- Carries one front wheel of a toy buggy and turns it for steering, 24 degrees each way.
- Datum: kingpin axis (z, up) at wheel-axle height; x outward, y forward.
- Below, the suspension arm's ring: 5.2 mm bore, z -7.2 to -10.8. Above, a carrier's ring of the same bore, z 7.1 to 9.9, screwed on afterwards. The carrier's wall stands inboard and doesn't turn: at z 1 its face is at x -4.94, and it reaches y 4.09 each way.
- Stub axle: 3 mm steel, tip knurled over 6 mm, pressed in along x to 0.7 from the kingpin axis. The wheel's hub begins at x 8.5.
- Steering rod: 1.4 mm wire with a Z-bend of 1.4 radius, through an eye at (0, -13, 0). It must roll in without tools and rock when the arm swings.
- Landing: 49 N upward at x 19.5.
- Dry, dusty, unlubricated.
- Yearly need 100,000, for left and right sides together.

One shape can serve both sides if it is alike above and below, so I make it symmetrical about the axle's height and save a second mould. Acetal turns dry in the two rings and holds the knurled axle.

The 49 N at 19.5 mm becomes a pair of side forces on the kingpins, 17.5 mm apart: 55 N each. The pins are 5 mm, cross-ribbed so that no thick core sinks in the mould; the ribs taper from 1.9 at the axle's height to 1.7 at the pins' ends. The ribs run on through the thicker column between the pins, which works hardest just under the axle, 6 mm above the lower ring's middle: about 55 x 6 / 15.6 = 21 MPa, well within acetal.

A 6 mm nose reaches out to x 8.3 with a 2.9 mm bore for the stub axle, and stops 0.2 short of the hub. A slide cores it.

The steering arm is 2 mm thick at its eye and 3.4 toward its root. The eye is waisted, 1.6 in the middle and 3 at both faces. The wire's bend can roll through it, yet the rod has little slack.

The arm is 5.3 wide and passes the edge of the carrier's wall by 0.2 at full lock. The pins have 0.1 of play to each side in their rings, which still leaves 0.1. An arm 5.6 wide would pass by only 0.05, and could rub there. The deeper root is 5.2 wide, just inside the arm's edges.

CAD program (build123d, mm):

```python
"""Knuckle. Alike above and below, so that it serves both sides. The kingpins are cross-ribbed."""

from math import atan2, degrees, hypot, radians, tan
from build123d import *

DRAFT = 1.0
PIN_DRAFT = 0.6
PILOT = 1.8
RUN = 0.2
STEER_ARM = 13
RACK_T = 2
ROD_D = 1.4
ROD_MOUTH = 3
ARM_T = 3.6
KING_D = 5
KNUCKLE_H = 14
STUB_D = 3
KNUCKLE_NOSE = 8.3


def outline(points, radius=0, grow=0):
    with BuildSketch() as sketch:
        Polygon(*points, align=None)
        if grow:
            offset(amount=grow, kind=Kind.INTERSECTION)
        if radius:
            fillet(sketch.vertices(), radius)
    return sketch.sketch


def rect(x0, x1, y0, y1, radius=0):
    (x0, x1), (y0, y1) = sorted((x0, x1)), sorted((y0, y1))
    return outline([(x0, y0), (x1, y0), (x1, y1), (x0, y1)], radius)


def obround(a, b, width):
    with BuildSketch() as sketch:
        with Locations(((a[0] + b[0]) / 2, (a[1] + b[1]) / 2)):
            SlotCenterToCenter(hypot(b[0] - a[0], b[1] - a[1]), width, rotation=degrees(atan2(b[1] - a[1], b[0] - a[0])))
    return sketch.sketch


def pad(sketches, z0, z1, draft=DRAFT, mode=Mode.ADD, on=Plane.XY):
    """Extrudes from z0 to z1 of a plane. The section is true at z0, and narrows by the draft on its way."""
    faces = [f for s in (sketches if isinstance(sketches, list) else [sketches]) for f in s.faces()]
    if not draft:
        return extrude([on.offset(z0) * f for f in faces], abs(z1 - z0), dir=on.z_dir * (z1 - z0), mode=mode)
    inward = abs(z1 - z0) * tan(radians(draft))
    ends = [(f.outer_wire(), f.outer_wire().offset_2d(-inward, Kind.INTERSECTION)) for f in faces]
    return add([Solid.make_loft([on.offset(z0) * a, on.offset(z1) * b], True) for a, b in ends], mode=mode)


def cut(sketches, z0, z1, draft=DRAFT, on=Plane.XY):
    return pad(sketches, z0, z1, draft, Mode.SUBTRACT, on)


def turned(profile, spots=((0, 0),), mode=Mode.ADD, on=Plane.XY):
    """Revolves a profile of (radius, z) about each spot of a plane."""
    with BuildPart() as body:
        revolve(Plane.XZ * outline(profile), Axis.Z)
    return add([on.location * Pos(*s) * body.part.solid() for s in spots], mode=mode)


def post(spots, z0, z1, d, draft=PIN_DRAFT, mode=Mode.ADD, on=Plane.XY):
    """Round, d across at z0, narrowing toward z1."""
    return turned([(0, z0), (d / 2, z0), (d / 2 - abs(z1 - z0) * tan(radians(draft)), z1), (0, z1)], spots, mode, on)


def pilot(spots, z0, z1, d=PILOT, on=Plane.XY, drafted=False):
    """A hole with a lead-in at z0. A screw's pilot tapers about its size; a bearing or seat is parallel unless drafted."""
    lead = 0.3 if z1 > z0 else -0.3
    taper = abs(z1 - z0) / 2 * tan(radians(0.55)) if drafted or d <= PILOT else 0
    return turned([(0, z0), (d / 2 + 0.25, z0), (d / 2 + taper, z0 + lead), (d / 2 - taper, z1), (0, z1)], spots, Mode.SUBTRACT, on)


ACROSS = Plane.YZ  # sketches in (y, z), extruded along x


def rod_eyes(spots):
    """Waisted, with mouths wide enough for a rod's bend to roll through; the rod rocks in the waist with little slack."""
    turned([(0, -RACK_T / 2), (ROD_MOUTH / 2, -RACK_T / 2), ((ROD_D + RUN) / 2, 0), (ROD_MOUTH / 2, RACK_T / 2), (0, RACK_T / 2)], spots, Mode.SUBTRACT)


rib, pin_end = 1.9, KNUCKLE_H / 2 + ARM_T + 0.1
with BuildPart() as knuckle:
    for way in (1, -1):
        turned([(0, 0), (3.6, 0), (3.5, way * KNUCKLE_H / 2), (KING_D / 2, way * KNUCKLE_H / 2), (KING_D / 2 - 0.04, way * (pin_end - 0.3)), (KING_D / 2 - 0.3, way * pin_end), (0, way * pin_end)])
        cut([rect(sx * rib / 2, sx * 6, sy * rib / 2, sy * 6) for sx in (1, -1) for sy in (1, -1)], 0, way * (pin_end + 0.1), -PIN_DRAFT)
    pad(obround((0, 0), (0, -STEER_ARM + 0.3), 5.3), -RACK_T / 2, RACK_T / 2, 0)  # passes the carrier's wall by 0.2 at full lock
    for way in (1, -1):  # the arm is deeper toward its root
        pad(obround((0, -0.6), (0, -6.8), 5.2), 0, way * 1.7, 2)
    post([(0, 0)], -1.5, KNUCKLE_NOSE, 6, 0, on=ACROSS)
    pilot([(0, 0)], KNUCKLE_NOSE, 0.5, STUB_D - 0.1, on=ACROSS)
    rod_eyes([(0, -STEER_ARM)])

result = knuckle.part
```
